We need a rod end that joins the tube of a bed actuator to the bed's moving section: 20,000 a year, for indoor use and in plain view.

Zero is the end face of the tube. The tube is steel, 28 mm outside, with a female M26 x 1 thread 20 mm deep. The bed's pin is 10 mm thick, and its axis crosses the tube's axis 17 mm in front of zero. The pin passes through a steel lug 7 mm thick, whose end has a radius of 12.5 mm and swings about the pin. The load runs along the tube, 2,500 N at most. On assembly the pin hole has to be turned parallel to the one at the actuator's other end.

The fork is die-cast in A380, which gives slot, flats and hollow in one shot. Turning the thread and drilling and reaming the pin hole remain, and polishing finishes it.

An M26 x 1 spigot, 14 mm long, screws into the tube. Its fine pitch means that setting the hole parallel shifts the pin by half a millimetre at most; thread locker holds it there. The spigot is hollow, with about 3 mm of wall.

The slot is 8 mm wide at its root and opens with 0.6 degrees of draft. It reaches 15 mm behind the pin, 2.5 mm past the lug's end, and 4.5 mm of metal remain between it and the hollow.

Outside, the fork continues the tube's 28 mm. Flats about 24 mm apart give the pin square faces. Each prong is 7.7 mm thick there: 2,500 / (2 x 7.7 x 10) = 16 MPa. The 10.1 mm hole is drilled, then reamed through both prongs in one pass.

The part in CadQuery (millimetres):

```python
"""Front fork."""

import math
import cadquery as cq

LENGTH = 700
FRONT_PIN_X = 687
PIN_D, FORK_SLOT = 10.1, 8  # for 10 mm clevis pins to ISO 2341
FINE_DRAFT = 0.6
FINE_SLOPE = math.tan(math.radians(FINE_DRAFT))
ROD_END_X = 670
ROD_D = 28
ROD_THREAD_D = 26
SLOT_DEPTH = 15  # behind the pin, for a lug with an end radius of 12.5
FRONT_SPIGOT, FRONT_FLATS = 14, 24


def slot_cutter(root, tip):
    """A fork's slot between two heights, opening toward the tip."""
    half = FORK_SLOT / 2 + abs(tip - root) * FINE_SLOPE
    return (
        cq.Workplane("YZ")
        .polyline([(-FORK_SLOT / 2, root), (FORK_SLOT / 2, root), (half, tip), (-half, tip)])
        .close()
        .extrude(20, both=True)
        .edges("|X").edges("<Z").fillet(1.5)
    )


def front_fork_casting():
    tip, root, r = LENGTH - ROD_END_X, FRONT_PIN_X - SLOT_DEPTH - ROD_END_X, ROD_D / 2
    fork = (
        cq.Workplane("XZ")
        .polyline([(0, tip), (r - tip * FINE_SLOPE, tip), (r, 0), (ROD_THREAD_D / 2 + 0.4, 0), (ROD_THREAD_D / 2 + 0.2, -FRONT_SPIGOT),
                   (10, -FRONT_SPIGOT), (9.4, root - 4.5), (0, root - 4.5)])
        .close()
        .revolve(360, (0, 0, 0), (0, 1, 0))
        .edges(cq.selectors.RadiusNthSelector(0)).fillet(2)
        .edges(">Z").fillet(2)
        .cut(slot_cutter(root, tip + 1))
    )
    # Flats round the pin hole
    for side in (1, -1):
        flat = [(FRONT_FLATS / 2 - 0.3, tip + 1), (FRONT_FLATS / 2, root + 4), (r + 1, root + 1), (r + 1, tip + 1)]
        fork = fork.cut(cq.Workplane("YZ").polyline([(side * y, z) for y, z in flat]).close().extrude(r, both=True))
    return fork


def front_spigot_profile():
    """What the lathe leaves of the spigot, from its end to the shoulder."""
    r = ROD_THREAD_D / 2
    return [(r - 0.8, -FRONT_SPIGOT), (r, 0.8 - FRONT_SPIGOT), (r, -2), (r - 0.7, -2), (r - 0.7, 0)]


turned_off = (
    cq.Workplane("XZ")
    .polyline([*front_spigot_profile(), (ROD_D / 2, 0), (ROD_D / 2, -FRONT_SPIGOT)])
    .close()
    .revolve(360, (0, 0, 0), (0, 1, 0))
)
pin_hole = (
    cq.Workplane("XZ")
    .center(0, FRONT_PIN_X - ROD_END_X)
    .circle(PIN_D / 2)
    .extrude(ROD_D, both=True)
)

result = front_fork_casting().cut(turned_off).cut(pin_hole)
```
